Each end of a gantry needs a shelf that joins carriage, upright and drive. The left end mirrors the right, described here. Datum: motor axis and the top edge of the carriage's side plate; x outward, y rearward.

- Side plate: x 67 to 77, y −84 to 132; M5 threads at x 72, y −71, 84 and 119.
- Upright, standing on top: foot 116 x 20 mm centred on (9, 59), M6 threads at x −35, 9 and 53.
- NEMA 23 motor from above: pilot 38.1 x 1.6 mm, M5 screws on a 47.14 square.
- Pinion's bearing housing from below: spigot 38.28 mm, 7 long, pressed in.
- M8 x 1 sensor at (32, −37); on the right side only, an M4 earth screw at (37, 39) and M5 screws for a socket plate at (53, 37) and (53, −35).

Rollers reach to 1.5 mm under the datum; a tray stands at x −62. Load: 160 N down from the upright. 1,000 a year.

Two mirrored shelves can be one piece if nothing on it has an upper side. So every hole goes right through, and the large bore has a lead-in at both faces. Turned over, the plate fits the left end, where the holes for socket plate and earth screw stay empty.

One 38.2 mm bore takes the motor's pilot from above and the bearing housing from below, so pinion bearing and motor share an axis without adjustment. Housing and pilot need 7 + 1.6 = 8.6 mm of depth. I choose 10 mm plate, which also gives the motor's M5 screws two diameters of thread.

The outline is a plain rectangle, 126 x 216 mm. It ends flush with the side plate and 13 mm short of the tray. The underside is flat, as the rollers pass 1.5 mm below it.

Aluminium 6061-T6 keeps the moving mass low and cuts fast. Profile, bore and holes are milled from plate.

The part in OpenSCAD (millimetres):

```openscad
// Deck. About the right motor's axis and the plate's middle plane; turned over for the left side.

$fn = 96;

eps = 0.01;

BOTH = [-1, 1];
CLEAR_5 = 5.5;  // clearance holes
CLEAR_6 = 6.6;
LEAD_IN = 0.5;
BAR_W = 40;
TRACK_X = 788;
PLATE_GAP = 16;  // from the extrusion to a carriage's plate
CHEEK_T = 10;    // side plates and decks
MODULE = 1;
PINION_TEETH = 24;
PINION_R = MODULE * PINION_TEETH / 2;
PITCH_Y = BAR_W / 2 - MODULE;
NEMA_HOLES = 47.14;
NEMA_PILOT = 38.1;
NEMA_SEAT = NEMA_PILOT + 0.1;
SENSOR_D = 8;
GANTRY_Y = -190;
TRUCK_L = 216;
SIDE_X = TRACK_X + BAR_W / 2 + PLATE_GAP;
DECK_SCREWS = [-95, 60, 95];
Y_MOTOR_X = TRACK_X - PITCH_Y - PINION_R;
Y_MOTOR_Y = GANTRY_Y - 24;
Y_SENSOR_DY = -61;
TARGET_Y = -1;
POST_X = 766;
POST_W = 116;
POST_T = 20;
POST_Y = GANTRY_Y + 35;
POST_SCREWS = [-44, 0, 44];
HOOD_L = 112;
HOOD_W = 96;
HOOD_X = 770;
HOOD_Y = POST_Y - (POST_T + HOOD_W) / 2;
SOCKET_PLATE_SCREWS = [for (s = BOTH) [-16, s * 36]];
SOCKET_PLATE_X = HOOD_X + HOOD_L / 2;
DECK_EARTH_AT = [794, GANTRY_Y + 15];

top = CHEEK_T / 2;

module block(x0, x1, y0, y1, z0, z1) {
    translate([x0, y0, z0])
        cube([x1 - x0, y1 - y0, z1 - z0]);
}

// Holes through the plate.
module holes(d, places) {
    for (p = places)
        translate(p)
            cylinder(d = d, h = CHEEK_T + 2 * eps, center = true);
}

// A bore through the plate with a lead-in at both ends, for what is pressed or pushed in.
module seat(d) {
    r = d / 2;
    mouth = r + LEAD_IN + eps;
    rotate_extrude()
        polygon([
            [0, -top - eps],
            [mouth, -top - eps],
            [r, -top + LEAD_IN],
            [r, top - LEAD_IN],
            [mouth, top + eps],
            [0, top + eps]
        ]);
}

function nema_corners() =
    [for (sx = BOTH, sy = BOTH) [sx * NEMA_HOLES / 2, sy * NEMA_HOLES / 2]];

module deck() {
    difference() {
        translate([-Y_MOTOR_X, -Y_MOTOR_Y, 0])
            difference() {
                block(POST_X - POST_W / 2, SIDE_X + CHEEK_T,
                      GANTRY_Y - TRUCK_L / 2, GANTRY_Y + TRUCK_L / 2, -top, top);
                holes(CLEAR_5, [for (y = DECK_SCREWS) [SIDE_X + CHEEK_T / 2, GANTRY_Y + y]]);
                holes(CLEAR_6, [for (x = POST_SCREWS) [POST_X + x, POST_Y]]);
                holes(SENSOR_D, [[TRACK_X - TARGET_Y, GANTRY_Y + Y_SENSOR_DY]]);
                holes(4, [DECK_EARTH_AT]);
                holes(5, [for (p = SOCKET_PLATE_SCREWS) [SOCKET_PLATE_X, HOOD_Y] + p]);
            }
        seat(NEMA_SEAT);  // NEMA 23 mount
        holes(5, nema_corners());
    }
}

deck();
```
